Fingers must be kept out of a toy gearbox that is open underneath, and the opening must still be reachable for assembly. The gearbox is a drum of 29 mm diameter, 24.6 mm wide, cut off level 1.2 mm below its shaft axis. A 21.2 mm gear turns inside, and crank discs turn outside, 12.5 mm to each side of the middle.

Measured from the shaft axis, two short, stiff clasps hang front and back, 7.6 mm wide, down to 4.2 mm below it. Their nibs point inward to 14.45 mm, with their upper faces 2.6 mm below the axis. In each end wall a bearing cheek hangs down, 12.4 mm wide at the axis and 8 mm wide at 5.2 mm below. The piece carries no drive load and is pushed on by hand, 100,000 times a year.

The cover completes the drum, so it is a half-round trough of 14.4 mm radius with rounded ends. It is moulded in ABS with a 1.2 mm wall and leaves more than 2 mm round the gear. At 24 mm wide it is 0.5 mm clear of each crank disc while it sits in the middle.

The clasps hardly bend, so the trough's thin rim has to give as its two lips snap past them. Each lip reaches 14.95 mm from the axis and ends 2.45 mm below it. The nib catches it by 0.5 mm with 0.15 mm of room; the force to snap it on is still to be tested. A short leg on each side of a clasp, 0.2 mm away, limits how far the cover can slide sideways. At the drum's full width of 24.6 mm that would be the whole gap to a crank disc, and the cover could slide over and rub on a turning disc. The discs can shift by 0.2 mm too, until one meets the drum's end 12.3 mm from the middle. The 24 mm cover reaches 12 + 0.2 = 12.2 mm at most, which leaves 0.1 mm even then.

The end walls are notched round the bearing cheeks with 0.1 mm to spare. All of this draws straight down from the rim, so the mould needs no slides. A shallow groove runs round the middle.

The part in FreeCAD (millimetres):

```python
"""Drum cover."""

import math

import FreeCAD as App
import Part
from FreeCAD import Vector

WALL = 1.2
LINE, LINE_DEPTH = 0.4, 0.25  # panel lines
RIB_DRAFT = 0.6
SLIP = 0.1
SIDES = (1, -1)
CAP_X = 17.5
LOWER_HALF, DRUM_D, DRUM_ROUND, SEAM_Z = 12.3, 29, 3, -1.2
CHEEK = [(6.2, 0), (4, -5.2)]  # carries the journal below the seam
COVER_RIM, COVER_LIP, COVER_LEG = SEAM_Z - SLIP / 2, (14.95, -2.45), (4, 5.2, 16, -4.1)
COVER_HALF = LOWER_HALF - 0.3  # slid over by 0.2, it still lies behind the drum's end, where a crank disc stops


def drafted(width, height, start, end, inset=0):
    """A block about the z axis that narrows by its draft from start to end."""
    wires = []
    for z, d in ((start, inset), (end, inset + abs(end - start) * math.tan(math.radians(RIB_DRAFT)))):
        x, y = width / 2 - d, height / 2 - d
        wires.append(Part.makePolygon([Vector(-x, -y, z), Vector(x, -y, z), Vector(x, y, z), Vector(-x, y, z), Vector(-x, -y, z)]))
    return Part.makeLoft(wires, True, True)


def pad(u0, u1, v0, v1, end):
    """A block from the rim down to end."""
    return Part.makeBox(abs(u1 - u0), abs(v1 - v0), COVER_RIM - end, Vector(min(u0, u1), min(v0, v1), end))


def trough(inset):
    half, r = COVER_HALF + SLIP - inset, DRUM_D / 2 - SLIP - inset
    bend = DRUM_ROUND - inset
    x, y, d = half - bend, r - bend, bend * math.sqrt(0.5)
    edges = [
        Part.LineSegment(Vector(-half, 0, 0), Vector(half, 0, 0)),
        Part.LineSegment(Vector(half, 0, 0), Vector(half, y, 0)),
        Part.Arc(Vector(half, y, 0), Vector(x + d, y + d, 0), Vector(x, r, 0)),
        Part.LineSegment(Vector(x, r, 0), Vector(-x, r, 0)),
        Part.Arc(Vector(-x, r, 0), Vector(-x - d, y + d, 0), Vector(-half, y, 0)),
        Part.LineSegment(Vector(-half, y, 0), Vector(-half, 0, 0)),
    ]
    profile = Part.Face(Part.Wire([e.toShape() for e in edges]))
    drum = profile.revolve(Vector(0, 0, 0), Vector(1, 0, 0), 360)
    return drum.common(drafted(2 * COVER_HALF, 2 * DRUM_D, COVER_RIM, -DRUM_D, inset))


lip_y, lip_z = COVER_LIP
x0, x1, leg_y, leg_z = COVER_LEG
root = DRUM_D / 2 - WALL + SLIP

pads = []
for side in SIDES:
    pads.append(pad(-x1, x1, side * (root + SLIP), side * lip_y, lip_z))
    for hand in SIDES:
        pads.append(pad(hand * x0, hand * x1, side * root, side * leg_y, leg_z))
cover = trough(0).multiFuse(pads).removeSplitter()
cover = cover.cut(trough(WALL))

# the cheeks' outline, wider by the slip all round
(top_y, top_z), (low_y, low_z) = CHEEK
lean = (top_y - low_y) / (top_z - low_z)
shift = SLIP * math.hypot(1, lean)
top_y, top_z = top_y + shift + lean * SLIP, top_z + SLIP
low_y, low_z = low_y + shift - lean * SLIP, low_z - SLIP
cheek = Part.Face(Part.makePolygon([
    Vector(-CAP_X, top_y, top_z),
    Vector(-CAP_X, -top_y, top_z),
    Vector(-CAP_X, -low_y, low_z),
    Vector(-CAP_X, low_y, low_z),
    Vector(-CAP_X, top_y, top_z),
]))
cover = cover.cut(cheek.extrude(Vector(2 * CAP_X, 0, 0)))

# the panel line's outline is true halfway between the drum's bottom and the rim
flare = (COVER_RIM + DRUM_D / 2) / 2 * math.tan(math.radians(RIB_DRAFT))
line = drafted(LINE, 2 * root, -DRUM_D / 2, COVER_RIM, -flare)
cover = cover.cut(line.cut(trough(LINE_DEPTH)))

result = cover.removeSplitter()
Part.show(result)
```
